When a drone's arms are folded, this clip holds the neighbouring arm, which pulls with about 10 N if the frame is laid on its side. It turns on a vertical M3 bolt through a fixed boss, 11 mm in diameter and 24 high, which has upright notches 0.5 mm deep at the parked and the working position; from that axis, at the boss's mid-height, the folded arm's 30 mm tube lies level, 60.9 mm away and square to the clip. Parked, the clip lies beside a locking sleeve whose surface passes 7.5 mm from the pivot axis, it is worked by hand in mud and cold, and 18,000 are needed a year.

It has to snap over a tube and click into two positions, thousands of times and without added springs. Acetal does both: it flexes, recovers and slides well on a pivot.

Two jaws reach above and below the tube round a 30.1 mm seat. Their mouth is 28.2 mm, so each spreads 0.9 mm as the 30 mm tube passes. The hold against 10 N still has to be tested, warm and cold.

At the other end a fork straddles the boss, with tines to 25 mm above and below the middle for a long bearing on the bolt. Between them a tongue 2.8 mm thick, cut free by a 1.5 mm slot behind it and a 4.15 mm gap under its end, carries a small round rib that drops into the boss's notches. The fork's opening is 24.3 mm, which gives it 0.3 mm of play on the boss. An opening of 24 mm, the same as the boss's height, would leave none: moulding tolerance could jam it, and 40 °C of cooling tightens acetal on a boss of glass-filled nylon by a further 0.08 mm or so. That leaves about 0.22 mm for the tolerances of both mouldings.

The clip is 11 mm thick, which leaves 2 mm to the sleeve when parked. Pockets from both faces leave a 2.4 mm web with ribs, so it cools evenly after injection moulding. The mould parts through that web, and two pins core the pivot hole.

CAD program (CadQuery, mm):

```python
"""Arm clip."""

import math
import cadquery as cq

FOLD_R, FOLD_Y, FOLD = 328, 27, 112
CARBON_D = 30
CLIP_AT, CLIP_T, CLIP_HALF, CLIP_FORK = (2, -33), 11, 25, 12.15  # the fork's opening, halved: it has 0.3 of play on the boss, which is 24 high
CLIP_HOLE = 3.2
JAW_T, JAW_ROOT, JAW_MOUTH, JAW_LIP = 2.9, 4, 28.2, 18  # the jaws spread 0.9 each, and let the tube go at 27 N; its arm pulls with 10 N
JAW_Z = math.sqrt((CARBON_D / 2 + 0.05) ** 2 - JAW_ROOT ** 2)
TONGUE_X, TONGUE_T, TONGUE_END, TONGUE_GAP = 6, 2.8, -8, 1.5  # the clip's detent
DETENT_D, DETENT_DEPTH, DETENT_L = 2.4, 0.5, 5
WAFFLE = [(12, 23), (20, 21), (27.5, 18), (35, 15.5), (43, 14)]


def sin(a):
    return math.sin(math.radians(a))


def cos(a):
    return math.cos(math.radians(a))


def turned(point, angle):
    return (point[0] * cos(angle) - point[1] * sin(angle), point[0] * sin(angle) + point[1] * cos(angle))


def box_of(x0, x1, y0, y1):
    return [(x0, y0), (x1, y0), (x1, y1), (x0, y1)]


FOLDED_TUBE = turned((FOLD_R + FOLD_Y * sin(FOLD), FOLD_Y - FOLD_Y * cos(FOLD)), -60)
CLIP_OPEN = FOLD - 60 - 90
CLIP_REACH = (FOLDED_TUBE[0] - FOLD_R - CLIP_AT[0]) * cos(CLIP_OPEN) + (FOLDED_TUBE[1] - CLIP_AT[1]) * sin(CLIP_OPEN)

DETENT_AT = (CLIP_T + DETENT_D) / 2 - DETENT_DEPTH


def waffle_cells():
    """Rows of pockets that follow the clip's edge, one in a tine of its fork and one at the root of a jaw; the upper half, as (x, z)."""
    grid = [[(x0, h0 * a / 2), (x0, h0 * b / 2), (x1, h1 * b / 2), (x1, h1 * a / 2)] for (x0, h0), (x1, h1) in zip(WAFFLE, WAFFLE[1:]) for a, b in ((0, 1), (1, 2))]
    (x0, h0), (x1, h1) = WAFFLE[0], WAFFLE[-1]
    return [*grid, box_of(3, x0, CLIP_FORK + 1.5, h0), [(x1, h1 / 2), (x1, h1), (x1 + 7.5, h1), (x1 + 7.5, h1 - 1.5), (x1 + 3, h1 / 2)]]


def make_arm_clip():
    """A fork on the pivot with a sprung detent in it, a waffled web and a springy jaw for the next arm's tube."""
    seat, lip, mouth = CARBON_D / 2 + 0.05, CLIP_REACH + JAW_LIP, JAW_MOUTH / 2
    throat, slot = CLIP_REACH + math.sqrt(seat ** 2 - mouth ** 2), TONGUE_X + TONGUE_T

    clip = (
        cq.Workplane("XZ")
        .moveTo(0, 0)
        .lineTo(0, CLIP_HALF)
        .lineTo(10, CLIP_HALF)
        .spline(
            [(CLIP_REACH - 20, 16.4), (CLIP_REACH - JAW_ROOT, JAW_Z + JAW_T), (CLIP_REACH + 7, 17.7), (lip, 19.5)],
            tangents=[(1, 0), (1, 0.3)],
            includeCurrent=True,
        )
        .lineTo(lip, 17.5)
        .lineTo(throat + 0.6, mouth)
        .lineTo(CLIP_REACH, mouth)
        .lineTo(CLIP_REACH, 0)
        .close()
        .extrude(CLIP_T / 2)
        .mirror("XZ", union=True)
        .mirror("XY", union=True)
    )

    tube = cq.Workplane("XZ", origin=(CLIP_REACH, CLIP_T, 0)).circle(seat).extrude(2 * CLIP_T)
    tongue_end = cq.Workplane("XY", origin=(0, 0, (TONGUE_END - CLIP_FORK) / 2)).box(2 * slot + TONGUE_GAP, 2 * CLIP_T, CLIP_FORK + TONGUE_END)
    tongue_gap = cq.Workplane("XZ", origin=(slot + TONGUE_GAP / 2, CLIP_T, 0)).slot2D(2 * CLIP_FORK, TONGUE_GAP, 90).extrude(2 * CLIP_T)
    clip = clip.cut(tube).cut(tongue_end).cut(tongue_gap)

    barrel = cq.Workplane("XY").cylinder(2 * CLIP_HALF, (CLIP_T - 0.02) / 2)
    fork = cq.Workplane("XY", origin=((TONGUE_X - 10) / 2, 0, 0)).box(TONGUE_X + 10, 20, 2 * CLIP_FORK)
    detent = cq.Workplane("XY", origin=(DETENT_AT, 0, TONGUE_END)).circle(DETENT_D / 2).extrude(DETENT_L)
    clip = clip.union(barrel).cut(fork).union(detent)

    for cell in waffle_cells():
        pockets = (
            cq.Workplane("XZ", origin=(0, CLIP_T / 2, 0))
            .polyline(cell)
            .close()
            .offset2D(-0.8)
            .extrude(CLIP_T / 2 - 1.2, taper=2)
            .mirror("XZ", union=True)
            .mirror("XY", union=True)
        )
        clip = clip.cut(pockets)

    return clip.cut(cq.Workplane("XY").cylinder(60, CLIP_HOLE / 2))


result = make_arm_clip()
```
